- Gives the cleaning cover of a hydraulic oil tank a firm, threaded seat on a thin wall.
- Tank wall: 2.7 mm sheet steel with a 120 mm round opening. Everything is measured from the middle of that opening.
- Cover: 4.8 mm thick, on a rubber gasket squeezed to 1.7 mm, held by six M6 x 14 screws on a 146 mm circle.
- A hose socket begins 110 mm from the middle.
- Holds back oil 0.3 m deep that slops about on rough ground. No leak is allowed, and the screws mustn't open a path to the oil.
- 150 a year, one to a tank.

Sheet of 2.7 mm holds less than three turns of an M6 thread and would bow between screws, so the thread and the flat face have to come from a thick ring. I laser-cut it from 9.53 mm mild steel plate, which welds readily to the tank.

The screws reach 14 − 4.8 − 1.7 = 7.5 mm into it. That is a full thread, and the tips stop 2 mm short of the wall. The holes go right through the ring, which makes drilling and tapping in a jig simple, but the wall behind doesn't seal them by merely lying there: from the opening, oil would creep 10 mm between ring and wall to a hole, and out along the thread. So the seam between ring and wall must be welded oil-tight all round the 120 mm opening, before the wall goes into the tank. Then no screw meets oil.

The inside matches the 120 mm opening, so sludge finds no step. The outside is 170 mm: a land 25 mm wide, with 12 mm from the screw circle to the edge and 13 mm to the opening. It stays 25 mm clear of the hose socket, which leaves room to weld round the outside.

The part in CadQuery (millimetres):

```python
"""Cover ring."""

import cadquery as cq

T10 = 9.53
COVER_D = 170
COVER_OPENING = 120
COVER_PCD = 146

t = T10
hole = 6

plate = (
    cq.Workplane("XY")
    .circle(COVER_D / 2)
    .circle(COVER_OPENING / 2)
    .extrude(t)
)

# Holes right through, evenly spaced on the pitch circle
holes = (
    cq.Workplane("XY")
    .polarArray(COVER_PCD / 2, 0, 360, 6)
    .circle(hole / 2)
    .extrude(t)
)

result = plate.cut(holes)
```
